At the end of each step a prosthetic knee swings straight, and this cushion must take the blow. It sits in a pocket in an aluminium link. Measure from the axis of a steel stop button in the middle of the pocket.

The button stands on a post of 7.6 mm diameter that runs into the pocket's upper wall. The pocket is 19.4 mm wide and reaches 4.3 mm above the axis and 7 mm below it. From its floor to the striking block's face at first touch is 8.5 mm. After 1.9 mm more the block lands on the button, which carries the standing load.

About 1.7 J should be absorbed before that happens. The cushion is glued in and works from -10 to 50 °C, in sweat. We need 1,500 a year.

Taking 1.7 J in 1.9 mm needs a mean force of about 0.9 kN from a very small pad. That calls for a hard polyurethane, TPU of Shore 98 A. The shape has to wrap a post, so it is injection moulded.

The pad is a horseshoe, 18.2 mm wide and 9.1 mm high, open at the top where the post meets the wall. Its area is about 102 mm², so the mean pressure is 9 MPa. It fills the 8.5 mm height and is squeezed by 22 %.

Polyurethane keeps its volume, so it must bulge. The outline leaves 0.6 mm at each side, 0.5 mm above and 1.7 mm below.

The walls have 0.5° of draft, and a 0.6 mm chamfer takes the sharp edge off the struck face. The energy figure is an estimate and must be measured, also in the cold.

The part in OpenSCAD (millimetres):

```openscad
// Round bumper. It takes the whole blow at the end of the swing; only under the wearer does it sink level with the anvil, the steel stop button.
//
// The origin is on the button's axis at the pocket's floor; z points to the striking block, and y runs down, so the horseshoe opens toward -y.

$fn = 96;

PAD_WIDTH = 18.2;  // the round bumper, from the anvil's axis
PAD_TOP = 3.8;
PAD_BOTTOM = 5.3;
PAD_CORNER = 4.5;
PAD_T = 8.5;  // squeezed by 22 % it should store about 1.7 J
PAD_TIP_R = 2;
PAD_EDGE = 0.6;
PAD_DRAFT = 0.5;
POST_D = 7.6;

function polar(length, angle) = length * [cos(angle), sin(angle)];

// The points of arcs joined by their common tangents, anticlockwise, moved inward by inset.
// A corner is [centre, radius, first angle, last angle]: the radius is negative for a hollow.
function outline(corners, inset = 0) = [
    for (c = corners)
        let (steps = ceil(abs(c[3] - c[2]) * $fn / 360))
            for (i = [0:steps])
                c[0] + polar(c[1] - inset, c[2] + (c[3] - c[2]) * i / steps)
];

// The round bumper, a horseshoe about the anvil's post.
function pad_outline(inset = 0) =
    let (
        x = PAD_WIDTH / 2,
        up = -PAD_TOP + PAD_TIP_R,
        down = PAD_BOTTOM - PAD_CORNER,
        inner = POST_D / 2
    )
    outline([
        [[0, 0], -inner, 0, -180],
        [[inner + PAD_TIP_R, up], PAD_TIP_R, 180, 270],
        [[x - PAD_TIP_R, up], PAD_TIP_R, 270, 360],
        [[x - PAD_CORNER, down], PAD_CORNER, 0, 90],
        [[-x + PAD_CORNER, down], PAD_CORNER, 90, 180],
        [[-x + PAD_TIP_R, up], PAD_TIP_R, 180, 270],
        [[-inner - PAD_TIP_R, up], PAD_TIP_R, 270, 360]
    ], inset);

// A solid skinned over outlines with equal numbers of points; a level is [z, inset].
module skin(levels) {
    rings = [for (l = levels) [for (p = pad_outline(l[1])) [p[0], p[1], l[0]]]];
    n = len(rings[0]);
    last = len(rings) - 1;
    polyhedron(
        points = [for (ring = rings) for (p = ring) p],
        faces = concat(
            [[for (i = [0:n - 1]) i]],
            [for (k = [0:last - 1]) for (i = [0:n - 1])
                let (a = k * n + i, b = k * n + (i + 1) % n)
                    [a, a + n, b + n, b]],
            [[for (i = [n - 1:-1:0]) last * n + i]]
        )
    );
}

module bumper() {
    edge_z = PAD_T - PAD_EDGE * cos(PAD_DRAFT);  // the chamfer's lower edge
    skin([
        [0, 0],
        [edge_z, edge_z * tan(PAD_DRAFT)],
        [PAD_T, PAD_T * tan(PAD_DRAFT) + PAD_EDGE]
    ]);
}

bumper();
```
